Changing a clogged filter on a pick-up head should take fingers only. This part closes the filter, holds its foam disc and passes the vacuum on to a hose.

All lengths are from its face on the filter's body:
- Body: external thread M5 x 0.5, ending 4 mm in, with a 1.1 mm relief at the root. Its end has a 3.5 mm opening.
- Foam disc: 4.4 across and 2 thick; it works when squeezed to 1.5.
- Hose: 3 x 2 mm, pushed on at the far end, in line with the axis.
- A fixed surface runs alongside, 5 mm from the axis, and the part must turn freely past it.
- Vacuum 70 kPa, about 4 l/min, in a dry room.
- The head moves fast, so weight counts.
- 960 a year.

Fingers need the largest grip that the room allows. The neighbouring surface is 5 mm from the axis, so the grip is 9.5 across and clears it by 0.25. Twenty shallow flutes, 0.25 deep, give hold without standing out.

The cap is turned and tapped from brass C360, which suits a fine thread that is often undone. The grip is only 7 long; behind it the part drops to a 5 mm neck to save weight.

The thread runs 4.4 deep, 0.4 beyond the body's end. A smooth bore of 4.5 continues to a step at 5.5, so the foam is squeezed to 1.5 when the faces meet; the operator can't overtighten it. Behind the step a chamber 3.5 across and 0.7 deep spreads the air that the vacuum draws in through the 1.4 hole over most of the disc.

A 2.7 ridge behind a 2.3 neck holds the 2 mm hose bore.

CAD program (FreeCAD, mm):

```python
"""Filter cap."""

import math
import FreeCAD as App
import Part
from FreeCAD import Vector

LEAD = 0.5  # chamfers of the grip and the neck
MOUTH = 0.3  # length of the barb's ridge
FILTER_THREAD = 5
FILTER_PITCH = 0.5
FILTER_THREAD_L = 4
FILTER_BORE = 1.4
PLENUM_D, PLENUM_L = 3.5, 0.7  # the chamber behind the foam disc
KNURL_D, KNURL_L, KNURL_FLUTES, FLUTE_D, FLUTE_DEPTH = 9.5, 7, 20, 1.6, 0.25
FILTER_NECK_D, FILTER_NECK_L, ELEMENT_T = 5, 2.5, 1.5
RELIEF_W = 1.1
CAP_THREAD_L = 4.4
BARB_L = 4
TUBE_BORE, RIDGE_D, NECK_D, NECK_L = 2, 2.7, 2.3, 2 * RELIEF_W  # the barb for the hose


def outline(*corners):
    """Corners (r, z), or (r, z, c) with a chamfer of c, as a list of points."""
    points = []
    for before, (r, z, *size), after in zip(corners[-1:] + corners[:-1], corners, corners[1:] + corners[:1]):
        for other in (before, after) if size else ():
            length = math.hypot(other[0] - r, other[1] - z)
            points.append(Vector(r + (other[0] - r) * size[0] / length, 0, z + (other[1] - z) * size[0] / length))
        points += [] if size else [Vector(r, 0, z)]
    return points


def half_section(points):
    return Part.Face(Part.makePolygon(points + points[:1]))


CHAMBER = FILTER_THREAD_L + ELEMENT_T
BARB_ROOT = KNURL_L + FILTER_NECK_L
KNURL_TOP = BARB_ROOT + BARB_L
KNURL_PROFILE = outline(
    (FILTER_THREAD / 2, 0), (KNURL_D / 2, 0, LEAD), (KNURL_D / 2, KNURL_L, LEAD), (FILTER_NECK_D / 2, KNURL_L), (FILTER_NECK_D / 2, BARB_ROOT, LEAD),
    (NECK_D / 2, BARB_ROOT), (NECK_D / 2, BARB_ROOT + NECK_L), (RIDGE_D / 2, BARB_ROOT + NECK_L), (RIDGE_D / 2, BARB_ROOT + NECK_L + MOUTH), (TUBE_BORE / 2, KNURL_TOP),
    (FILTER_BORE / 2, KNURL_TOP), (FILTER_BORE / 2, CHAMBER + PLENUM_L), (PLENUM_D / 2, CHAMBER + PLENUM_L), (PLENUM_D / 2, CHAMBER), ((FILTER_THREAD - FILTER_PITCH) / 2, CHAMBER),
    ((FILTER_THREAD - FILTER_PITCH) / 2, CAP_THREAD_L), (FILTER_THREAD / 2, CAP_THREAD_L))

cap = half_section(KNURL_PROFILE).revolve(Vector(0, 0, 0), Vector(0, 0, 1), 360)
flute = Part.makeCylinder(FLUTE_D / 2, KNURL_L, Vector((KNURL_D + FLUTE_D) / 2 - FLUTE_DEPTH, 0, 0))
flutes = [flute.rotated(Vector(0, 0, 0), Vector(0, 0, 1), i * 360 / KNURL_FLUTES) for i in range(KNURL_FLUTES)]
cap = cap.cut(flutes)

result = cap
Part.show(result)
```
